A standard servo, shaft down, turns a light gripper at the end of a robot arm, and this part carries the servo and steadies its 6 mm output shaft. Taking x forward and z up from the wrist pivot, the arm's tool holder ends at x = 41.5 in a pocket 16 mm wide, 9 mm high and 17 mm deep with 2.7 mm corners, centred at z = −2.5, with an M3 wing screw from below at x = 31. The shaft stands at x = 61; the 40 × 20 mm case is centred at x = 71, its ears rest at z = 13 with holes 48 × 10 mm apart, a 19 mm flange on the shaft reaches down to z = −7, and a coupling begins at z = −13.5. Two air tubes pass on one side, 11 mm from the middle plane at their nearest. Gripper and fruit weigh 2.5 N, the servo gives 1.0 N·m at most, and ten are needed a year.

The servo's own bearings should not take side knocks on the gripper, so the shaft needs a bearing close to the coupling. That makes the part a U: the servo hangs between two walls, and the floor holds a flanged 6 × 13 × 5 mm ball bearing.

I mill it from aluminium 6061-T6, 20 mm wide, which stays clear of the tubes. The floor is 5 mm thick, as wide as the bearing. It ends 0.5 mm above the coupling and leaves 1 mm under the shaft's flange. The 3.5 mm walls carry inward lips 4 mm thick with M3 threads for the ears. The lips stand 41.6 mm apart, so the case drops in with 0.8 mm at each end.

A tang of 15.9 × 8.9 mm, 16 mm long, slides into the holder's pocket. Its 3 mm corners clear the pocket's 2.7 mm ones. The servo's full 1.0 N·m bends the tang with about 3 MPa.

The model, in CadQuery:

```python
"""Servo cradle."""

import cadquery as cq

TOOL_X = 61  # wrist pivot to tool axis
EDGE = 0.3  # lead-in on the tang's end
B686 = (6, 13, 5)
FLANGES = {B686: (15, 1.1)}  # of the outer rings: diameter, width
TIGHT, FLANGE_PLAY, SEAT_EDGE = 0.015, 0.3, 0.2  # bearing seats are so much under size; room round a flange; lead-in under it
HOLDER_FRONT = 41.5
HOLDER_LOW = -13
TANG_W, TANG_H, TANG_L, TANG_Z, TANG_R, TANG_PLAY = 16, 9, 16, -2.5, 3, 0.1
CRADLE_R = 2.7
SERVO_THREAD = 8
CRADLE_W, CRADLE_END, CRADLE_TOP, CRADLE_FLOOR, CRADLE_WALL, CRADLE_LIP, CRADLE_LIP_T = 20, 100.5, 13, 5, 3.5, 8.7, 4
SERVO_X = TOOL_X + 10
SERVO_HOLES = (48, 10)


def flanged_seat(body, x, z, bearing):
    """The bore for a flanged bearing, whose flange stops on a step and lies flush with the face."""
    across, wide = FLANGES[bearing]
    return (
        body.copyWorkplane(cq.Workplane("XY", origin=(x, 0, z)))
        .pushPoints([(0, 0)])
        .hole(across + FLANGE_PLAY, wide)
        .copyWorkplane(cq.Workplane("XY", origin=(x, 0, z - wide)))
        .pushPoints([(0, 0)])
        .cskHole(bearing[1] - TIGHT, bearing[1] + 2 * SEAT_EDGE, 90, bearing[2])
    )


def block(x0, x1, z0, z1):
    """A block across the cradle's whole width."""
    return cq.Workplane("XY", origin=(x0, 0, z0)).box(x1 - x0, CRADLE_W, z1 - z0, centered=(False, True, False))


a, b, floor, lip = HOLDER_FRONT, CRADLE_END, HOLDER_LOW + CRADLE_FLOOR, CRADLE_TOP - CRADLE_LIP_T

inside = block(a + CRADLE_WALL, b - CRADLE_WALL, floor, lip).edges("|Y").fillet(CRADLE_R)
opening = block(a + CRADLE_LIP, b - CRADLE_LIP, floor, CRADLE_TOP)

tang = (
    cq.Workplane("YZ", origin=(HOLDER_FRONT, 0, TANG_Z))
    .rect(TANG_W - TANG_PLAY, TANG_H - TANG_PLAY)
    .extrude(-TANG_L)
    .edges("|X")
    .fillet(TANG_R)
    .faces("<X")
    .edges()
    .chamfer(EDGE)
)

cradle = block(a, b, HOLDER_LOW, CRADLE_TOP).cut(inside).cut(opening).union(tang)
cradle = flanged_seat(cradle, TOOL_X, floor, B686)
cradle = (
    cradle.copyWorkplane(cq.Workplane("XY", origin=(SERVO_X, 0, CRADLE_TOP)))
    .rarray(*SERVO_HOLES, 2, 2)
    .hole(3, SERVO_THREAD)
)

result = cradle
```
